Two lead-acid batteries sit end to end in a steel tray under a flat steel strap, 36 mm wide and 2 mm thick, which spans 306 mm between its legs. Something springy beneath them has to take up the height tolerance and keep them pressed against the strap while the mower bounces over rough banks.

The row of batteries measures 302 x 98 mm, and each one is 151 mm long and weighs 3.9 kg. The tray is 102 mm wide between its walls, with a 2 mm radius at the foot of each. Strap and tray leave a gap of 4 mm under the batteries. Both batteries need support all round their edges, but the strap should not be loaded more than necessary. The pad must stay put when a battery is lifted out, and stand damp and cold down to -10 °C. Annual quantity: 200.

Self-adhesive EPDM sponge does all of it: it springs, stands damp and cold, and stays in the tray when a battery comes out. I take 6 mm sheet, so the 4 mm gap squeezes it by a third, as long as the strap keeps its shape. That leaves travel both ways for tall and short battery cases.

A full sheet would press on the strap over some 27,500 mm². I cut two windows of 124 x 69 mm, one under each battery, and about 10,400 mm² remains, so the pad pushes up with 38% of a full sheet's force. What is left is a 12 mm rim round each battery, with the two rims meeting as a 24 mm bar in the middle.

A flat strap is too limber for that. Soft EPDM sponge pushes back with about 30 kPa at a third, which makes 312 N; less the batteries' weight of 77 N, some 235 N reaches the strap. Even with its ends held fast, the flat strip would bow up by 3.5 mm under that load. That is more than the 2 mm of squeeze, so the strap would rise and the pad would lose much of its grip. I have therefore asked the strap's designer to turn up both long edges to 10 mm high between its legs, within the 36 mm width, so that they stay 11 mm clear of the battery terminals. The strap then bows by only about 0.6 mm, even on free ends, which leaves the pad at least 1.4 mm of its squeeze. The pad is drawn for that strap.

The outline is 296 x 93 mm with 5 mm corners. It lies just inside the batteries' footprint and clear of the tray's bend radii. The flat shape is simply cut from sheet.

The part in CadQuery (millimetres):

```python
"""Battery pad. Squeezed by a third, it presses the batteries against their strap."""

import cadquery as cq

BATTERY = (151, 98, 95)
PAD_T = 6
PAD_RIM = 12
BATTERY_HALF = BATTERY[0]  # the two stand end to end

long, wide = 2 * BATTERY_HALF - 6, BATTERY[1] - 5
windows = (
    cq.Workplane("XY")
    .rarray(long / 2, 1, 2, 1)
    .rect(long / 2 - 2 * PAD_RIM, wide - 2 * PAD_RIM)
    .extrude(PAD_T)
    .edges("|Z")
    .fillet(5)
)
pad = (
    cq.Workplane("XY")
    .rect(long, wide)
    .extrude(PAD_T)
    .edges("|Z")
    .fillet(5)
    .cut(windows)
)

result = pad
```
